A mobile surgical light needs weight low in its base, and its thin plastic cover needs something to rest on when a person steps on it. This part does both, standing on the steel chassis. Heights are from the chassis top, lengths from the pole axis.

- Four per lamp, centred 58 and 148 mm either side of the middle: 2,400 a year.
- The cover's underside is an arc of 1,397.5 mm radius. Its crest is 98.5 mm high, 30 mm ahead of the pole, and it falls toward the front.
- In normal use the cover must not touch the part. Under a foot of 1,000 N it should come to rest on it after about 1 mm.
- Free length: from 22 to 227 mm ahead of the pole. Free thickness: 33 mm.
- At least 3 kg each.
- Dry indoors, under the cover.

Weight and support both ask for a solid steel plate on edge. I cut it by laser from 25 mm S235, which welds straight to the chassis and is coated with it.

It runs from 40 to 222 mm ahead of the pole. The top edge is an arc that follows the cover 1 mm below it, so the height falls from 97.5 mm at the back to 84.3 mm at the front. A straight top would leave the cover unsupported at mid length or touch it at the ends. The area is about 16,800 mm², so each rib weighs 16,800 × 25 × 7.85e-6 = 3.3 kg.

The two top corners are rounded to 12 mm, so that a cover pressed down by a foot doesn't bend over a sharp point. The foot's 1,000 N is nothing to a 25 mm edge. The profile is flat and has no holes, so cutting is the only shaping step.

The part in CadQuery (millimetres):

```python
"""Ballast rib. Stands on the chassis and follows the crown of the cover: x runs to the back, y up."""

from math import sqrt
import cadquery as cq

CREST_Y = -30
CREST_Z = 248
DECK_R = 1400
DECK_DROP = 0.5
LEG_FLOOR = 132
FORMED = 2.5
CHASSIS_Z = LEG_FLOOR + FORMED
CHASSIS_T = 12
DECK_Z = CHASSIS_Z + CHASSIS_T
BALLAST_T = 25
RIB_Y = (-222, -40)
RIB_GAP = 1


def crown(radius, y):
    return CREST_Z - radius + sqrt(radius**2 - (y - CREST_Y) ** 2)


front, rear = RIB_Y
top = [(y, crown(DECK_R, y) - DECK_DROP - FORMED - RIB_GAP - DECK_Z) for y in (rear, (front + rear) / 2, front)]
rib = (
    cq.Workplane("XY")
    .moveTo(front, 0)
    .lineTo(rear, 0)
    .lineTo(*top[0])
    .threePointArc(top[1], top[2])
    .close()
    .extrude(BALLAST_T)
    .edges("|Z and (not <Y)")
    .fillet(12)
)

result = rib
```
